A round robot vacuum of 2.6 kg runs into furniture at 0.27 m/s, and this front cover takes the touch, moving 3 mm straight back until it is flush with a body of 160 mm radius at 13 mm above the floor, whose sides lean in 0.6° from there up. Measured from the robot's middle and the floor, the body's 2 mm wall hangs above it from z = 61.5 mm and its side walls end at y = 18.0 mm at the bottom and 18.4 mm at the top; below, it sits at z = 28.2 mm on a strip with six 2.2 mm tapping screws, which stand 4.5 mm proud on a 154.4 mm radius at bearings 19, 48, 84, 96, 132 and 161°. Infrared sensors in holders 11 mm wide and 7 mm high lie against its inside at z = 52 mm, every 12° from 42 to 138° and at 12.5°, and must see out through it, though buyers must not see in; we need 100,000 a year.

The sensors settle the material: polycarbonate can be coloured black and still pass infrared, and it is tough enough for daily knocks. It is injection moulded as a 2 mm wall that follows the body's radius and lean, from z = 28.2 to 61 mm, which leaves 0.5 mm under the body.

At rest the cover stands 3 mm ahead, which would open a slot at the top. A lip therefore runs in to a radius of 153 mm, and still reaches 1.5 mm behind the body's wall when the cover is out.

Six bosses take the strip's screws, each tied to the wall by a web, and all stand clear of the sensor holders. Their pilot holes are 1.9 mm, because polycarbonate cracks round a tight screw, and 6 mm deep for 4.5 mm of thread. Above the pilots the bosses are cored from the top, so that they don't sink the glossy face. The webs are thin for the same reason: 1.2 mm at the top, which the draft brings to 0.6 mm at the bottom. On a 2 mm wall a glossy face bears about 1.2 mm; webs as thick as the wall would be 0.8 mm over that, and would sink it.

CAD program (FreeCAD, mm):

```python
"""Bumper."""

import math
import FreeCAD as App
import Part
from FreeCAD import Vector

WALL = 2
DRAFT = 0.6
LEAN = math.tan(math.radians(DRAFT))
PC_PILOT = 1.9  # for a 2.2 mm tapping screw in polycarbonate, which cracks round a tight one
R = 160
Z_FLOOR = 13
BUMPER_END = 18
Z_BUMPER = 28.2
Z_BUMPER_TOP = 61
BUMPER_LIP_R, BUMPER_BOSS_R = 153, 154.4
BUMPER_BOSSES = (19, 48, 84, 96, 132, 161)  # bearings, clear of the sensor holders
Z_AXIS = Vector(0, 0, 1)


def polar(r, bearing):
    return r * math.cos(math.radians(bearing)), r * math.sin(math.radians(bearing))


def poly(*points):
    """A polygon face."""
    return Part.Face(Part.makePolygon([*points, points[0]]))


def lean(z, foot=Z_FLOOR):
    return (z - foot) * LEAN


def skin(z, under=0):
    """Radius of the side wall at a height, or so far under its surface."""
    return R - lean(z) - under


BUMPER_SCREWS = [polar(BUMPER_BOSS_R, a) for a in BUMPER_BOSSES]


def bumper_ends():
    corner = Vector(0, BUMPER_END + 0.4, Z_BUMPER_TOP)
    profile = poly(Vector(-2 * R, BUMPER_END, Z_BUMPER), Vector(-2 * R, 2 * R, Z_BUMPER),
                   Vector(-2 * R, 2 * R, Z_BUMPER_TOP), Vector(-2 * R, corner.y, corner.z))
    prism = profile.extrude(Vector(4 * R, 0, 0))
    return prism.makeFillet(1.5, [e for e in prism.Edges if e.CenterOfMass.distanceToPoint(corner) < 0.01])


under = Z_BUMPER_TOP - WALL


def lug(bearing):
    """A boss and its web, leaning in toward the bottom."""
    slim = lean(under, Z_BUMPER)
    web = poly(Vector(BUMPER_BOSS_R, -0.6 + slim, Z_BUMPER), Vector(BUMPER_BOSS_R, 0.6 - slim, Z_BUMPER),
               Vector(BUMPER_BOSS_R, 0.6, under), Vector(BUMPER_BOSS_R, -0.6, under))
    web = web.extrude(Vector(R - 1.5 - BUMPER_BOSS_R, 0, 0))
    boss = Part.makeCone(5.4 / 2 - slim, 5.4 / 2, under - Z_BUMPER, Vector(BUMPER_BOSS_R, 0, Z_BUMPER))
    head = Part.makeCylinder(5.4 / 2, Z_BUMPER_TOP - under, Vector(BUMPER_BOSS_R, 0, under))
    return boss.fuse([web, head]).rotated(Vector(0, 0, 0), Z_AXIS, bearing)


profile = poly(*[Vector(r, 0, z) for r, z in (
    (skin(Z_BUMPER), Z_BUMPER), (skin(Z_BUMPER_TOP), Z_BUMPER_TOP), (BUMPER_LIP_R, Z_BUMPER_TOP), (BUMPER_LIP_R, under),
    (skin(under, WALL), under), (skin(Z_BUMPER, WALL), Z_BUMPER))])
bumper = profile.revolve(Vector(0, 0, 0), Z_AXIS, 180)
rim = [e for e in bumper.Edges
       if isinstance(e.Curve, Part.Circle) and abs(e.Curve.Radius - skin(Z_BUMPER_TOP)) < 0.01]
bumper = bumper.makeFillet(0.8, rim)
bumper = bumper.common(bumper_ends())

# bosses for the lower strip, cored from above; their webs are 0.6 of the wall, to spare the glossy face
bumper = bumper.fuse([lug(a) for a in BUMPER_BOSSES]).removeSplitter()
cores = [Part.makeCone(2.8 / 2 - lean(Z_BUMPER_TOP, Z_BUMPER + 6), 2.8 / 2, Z_BUMPER_TOP - Z_BUMPER - 6,
                       Vector(x, y, Z_BUMPER + 6)) for x, y in BUMPER_SCREWS]
pilots = [Part.makeCylinder(PC_PILOT / 2, 6, Vector(x, y, Z_BUMPER)) for x, y in BUMPER_SCREWS]
bumper = bumper.cut(cores).cut(pilots)

result = bumper
Part.show(result)
```
